- Slides along the underside of a circuit breaker and frees it from its rail, pushed rearward by a fingertip from below or a narrow blade at the front.
- Datum: the rail's face and the case's underside.
- Channel: 10.6 mm wide, 2.2 mm high. Side grooves, 13.4 mm across, run from height 0.9 to 2.2 and from 40.1 to 1.1 mm in front of the rail. The bar may start 44 mm in front.
- Rail slider: its sill, in an 8.4 mm wide window, slopes up rearward at 40.6° from depth 0.2 to 1.7; the slope's line crosses depth 0 at height 3.2. A 2.8 mm stroke must lower it 2.4 mm against about 5.4 N. Headroom there is 4.8 mm; beside the window, stay in front of the rail's face.
- A clamped bare conductor, up to 8 mm wide, crosses the bar's path 13.5 to 21.9 mm in front.
- Hot arc gas leaves downward through an 8.2 mm wide duct, from 10.2 mm in front rearward.
- Damp air, -25 to 45 °C.
- Yearly need: 2,000,000.

Wire, gas and finger all have to pass or enter a bar that still slides, so it is a flat plate, 10.2 × 2 mm, with three windows 8.2 mm wide. The middle one is 14.5 mm long and keeps more than 1.3 mm free in front of and behind the conductor's path through the whole stroke. The rear one lets the gas out, and the front one, 10 mm long, takes the fingertip.

I mould it in flame-retardant, glass-filled PBT. It insulates beside the bare conductor, resists ignition by the gas, and holds its size in damp air, which the 0.2 mm side clearance needs.

A 6 mm wide wedge at the rear matches the slider's slope: 2.8 mm of push gives 2.4 mm of drop. The push is 5.4 × 2.4 / 2.8 = 4.6 N before friction.

Side tongues, 0.9 mm thick, carry the bar in the grooves. At 36 mm long in 39 mm grooves, they also stop it at both ends. They stiffen the plate where only 1 mm remains beside each window. A 1.4 mm wide nick in the front end locates the blade.

The model, in OpenSCAD:

```openscad
// Release bar.

$fn = 96;
eps = 0.01;

DRAFT = 0.6;
SHOULDER = -44;
CAGE_T = 2;
OPENING = 8;
PLATE_Y = -22.1;
PLATE_T = 1.2;
PLATE_BACK = PLATE_Y + PLATE_T / 2;
CAGE_BACK = PLATE_BACK + OPENING + CAGE_T / 2;
SHUTTER_T = 1.1;
POCKET_BACK = CAGE_BACK + CAGE_T / 2 + SHUTTER_T + 0.2;
RELEASE = 2.4;
WING_HALF = 6.5;
BAR_HALF = 5.1;
BAR_T = 2;
BAR_STROKE = 2.8;
WINDOW_HALF = 4.1;
TONGUE_FRONT = -40;
TONGUE_BACK = -4;
RAMP_Z = 3.2;
RAMP = RELEASE / BAR_STROKE;  // the ramps cross y = 0 at RAMP_Z

// Extrudes a rectangle from one level to another, narrowing by the draft.
// over lengthens it at both ends along the same drafted walls.
module layer(x0, y0, x1, y1, start, end, over = 0) {
    way = end > start ? 1 : -1;
    height = abs(end - start) + 2 * over;
    width = x1 - x0 + 2 * over * tan(DRAFT);
    length = y1 - y0 + 2 * over * tan(DRAFT);
    inset = 2 * height * tan(DRAFT);
    translate([(x0 + x1) / 2, (y0 + y1) / 2, start - way * over])
        mirror([0, 0, way < 0 ? 1 : 0])
            linear_extrude(height = height, scale = [1 - inset / width, 1 - inset / length])
                square([width, length], center = true);
}

module bar() {
    difference() {
        union() {
            layer(-BAR_HALF, SHOULDER, BAR_HALF, -BAR_STROKE, BAR_T, 0);
            layer(-WING_HALF, TONGUE_FRONT, WING_HALF, TONGUE_BACK, BAR_T, 1.1);  // tongues
            // wedge that draws the slider down
            rotate([90, 0, 90])
                linear_extrude(height = 6, center = true)
                    polygon([
                        [-RAMP_Z / RAMP, 0],
                        [0.8, RAMP_Z + 0.8 * RAMP],
                        [0.8, 4.5],
                        [-2.8, 4.5],
                        [-4.5, BAR_T],
                        [-4.5, 0]
                    ]);
        }
        // windows for a fingertip, the wire and the arc's gas
        for (y = [[-40, -30], [-26.5, -12], [POCKET_BACK, -4.8]])
            layer(-WINDOW_HALF, y[0], WINDOW_HALF, y[1], 0, BAR_T, over = eps);
        // nick for a blade
        translate([0, SHOULDER, BAR_T])
            cube([1.4, 2, 2], center = true);
    }
}

bar();
```
